- Top flange of a welded pedestal; a robot's cast base is bolted to it.
- Datum: vertical axis and the plane on which the base stands.
- Base: bears between Ø850 and Ø980, but outside Ø880 it is relieved by 4 mm for 30° either side of 0, 90 and 270°. Further in, its underside is 3 mm higher. At 180° a foot for its connector housing reaches 605 mm from the axis.
- Bolts: eight M24 × 90 come down through 35 mm of base on a Ø920 circle, in pairs 7.5° either side of 45, 135, 225 and 315°.
- Location: two Ø20 pins on the same circle at 0 and 180°.
- Below: a tube, Ø780 outside and Ø756 inside, is welded on 30 mm under the datum.
- Load: 14.5 kN of weight, and up to 24 kNm of tilting when the robot hits a stop.
- The seat must be flat after welding.
- 60 a year.

Welding warps a ring, so the seat is finished last. The blank is plasma-cut from S235 plate with 2 mm to spare. After welding and stress relief it is faced, tapped and reamed.

Only the ring outside Ø830 is milled. The rest stays 2 mm proud, still 1 mm below the base, which saves cutting where nothing bears.

The bolts thread straight into the flange, since nuts would be awkward to hold beneath it. Its 30 mm give 1.25 diameters of thread. 24 kNm pulls the most loaded bolt with about 11 kN. At 70 mm from the tube, over some 120 mm of ring per bolt, that bends the flange to about 40 N/mm².

The outside is Ø1,000, 10 mm beyond the base's Ø980. Only the foot of the connector housing overhangs it, by 105 mm. The Ø700 bore leaves 28 mm inside the tube's wall.

The model, in CadQuery:

```python
"""Riser head."""

import math
import cadquery as cq

SKIM = 2
FOOT_DOWEL = (20, 45)
DECK = 990
RISER_D = 780
RISER_FLANGE = 30
FOOT_PCD = 920
CONE_D = 850
BOLT_PAIRS = (45, 135, 225, 315)


def polar(r, angle):
    return r * math.cos(math.radians(angle)), r * math.sin(math.radians(angle))


def pair(half, middle=0):
    return middle - half, middle + half


FOOT_BOLTS = [polar(FOOT_PCD / 2, a + d) for a in BOLT_PAIRS for d in pair(7.5)]
FOOT_PINS = [polar(FOOT_PCD / 2, a) for a in (0, 180)]


def disc(d, z0, z1, bore):
    """A ring from z0 to z1."""
    return cq.Workplane("XY", origin=(0, 0, z0)).circle(d / 2).circle(bore / 2).extrude(z1 - z0)


# robot's seat: the face at z = 0, around the raised rim
rim = disc(CONE_D - 20, 0, SKIM, bore=RISER_D - 80)

flange = (
    cq.Workplane("XY")
    .union(disc(DECK + 10, -RISER_FLANGE, 0, bore=RISER_D - 80))
    .union(rim)
    .pushPoints(FOOT_BOLTS)
    .hole(24)
    .pushPoints(FOOT_PINS)
    .hole(FOOT_DOWEL[0])
)

result = flange
```
